We need the outer half of a split mower wheel, 1,200 a year, without press tools. The two halves meet back to back; that plane is the datum.

The hub has a 48 mm spigot and four M8 threads on a 78 circle. The inner half has four 6.6 mm holes on a 114 circle, 45 degrees from the M8s. The tyre is a 145/70-6 with an inner tube at 0.5 bar. Its bead seats on 152 mm and starts 34 mm from the datum. The tube's bent valve needs an 11.5 mm hole through the rim's wall, 26 mm from the datum, and its cap must be reached from outside. The wheel carries 650 N at worst, in wet grass and mud.

A split rim lets the tyre go on without levers: each half slides into its bead from the side. The half is a dish with no undercut, so it can be spun from 2 mm DC01 over one plain former. DC01 is soft enough for the turned-out edge.

The flat disc has a 48.5 mm hole for the hub's spigot, and two rings of four bolt holes. From it the wall runs out to 50 mm, opening by about 3 degrees, which grips the bead and also frees the rim from its former. At the bead it measures 152 mm. The edge then turns out to 186 mm to hold the tyre. The inside bend radii are 5 mm.

The valve hole is 22.5 degrees from the nearest M8 hole, midway to the next M6, so the bent stem stays clear of both bolts. Powder coating follows the drilling.

The model, in CadQuery:

```python
"""Outer rim."""

import math
import cadquery as cq

CLEAR = {3: 3.4, 4: 4.5, 5: 5.5, 6: 6.6, 8: 9, 10: 11}  # clearance holes
HUB_NOSE_D = 48
HUB_PCD, RIM_PCD, WHEEL_BOLTS = 78, 114, 4
RIM_T, RIM_BEND = 2, 5
RIM_LINE = [(HUB_NOSE_D / 2 + 0.25, RIM_T / 2), (73, RIM_T / 2), (75.5, 50), (90, 52), (92.3, 58)]  # middle of the sheet; 6 inch bead seat
VALVE_Z = 26
VALVE_D = 11.5
VALVE_ANGLE = 22.5


def strip(points, t, r):
    """The section of a sheet t thick whose middle follows the points, with bends of inside radius r."""
    section = cq.Workplane("XZ")
    # out along one side of the sheet and back along the other
    for path in (points, points[::-1]):
        corners = [cq.Vector(*p) for p in path]
        ways = [(b - a).normalized() for a, b in zip(corners, corners[1:])]
        sides = [cq.Vector(-w.y, w.x) * (t / 2) for w in ways]
        first, last = corners[0] + sides[0], corners[-1] + sides[-1]
        if section.ctx.pendingEdges:
            section = section.lineTo(first.x, first.y)
        else:
            section = section.moveTo(first.x, first.y)
        for p, u, v, m, n in zip(corners[1:], ways, ways[1:], sides, sides[1:]):
            back = (r + t / 2) * math.tan(u.getAngle(v) / 2)
            start, end = p - u * back + m, p + v * back + n
            section = section.lineTo(start.x, start.y).tangentArcPoint((end.x, end.y), relative=False)
        section = section.lineTo(last.x, last.y)
    return section.close()


def rim_radius(z):
    """The radius of the rim's well under the tyre."""
    (r0, z0), (r1, z1) = RIM_LINE[1:3]
    return r0 + (r1 - r0) * (z - z0) / (z1 - z0) + RIM_T / 2


valve = True

rim = strip(RIM_LINE, RIM_T, RIM_BEND).revolve(360, (0, 0, 0), (0, 1, 0))
rim = rim.cut(
    cq.Workplane("XY")
    .polarArray(HUB_PCD / 2, 0, 360, WHEEL_BOLTS)
    .circle(CLEAR[8] / 2)
    .extrude(RIM_T)
)
rim = rim.cut(
    cq.Workplane("XY")
    .polarArray(RIM_PCD / 2, 180 / WHEEL_BOLTS, 360, WHEEL_BOLTS)
    .circle(CLEAR[6] / 2)
    .extrude(RIM_T)
)
if valve:
    rim = rim.cut(
        cq.Workplane("YZ", origin=(rim_radius(VALVE_Z), 0, VALVE_Z))
        .circle(VALVE_D / 2)
        .extrude(4, both=True)
        .rotate((0, 0, 0), (0, 0, 1), VALVE_ANGLE)
    )

result = rim
```
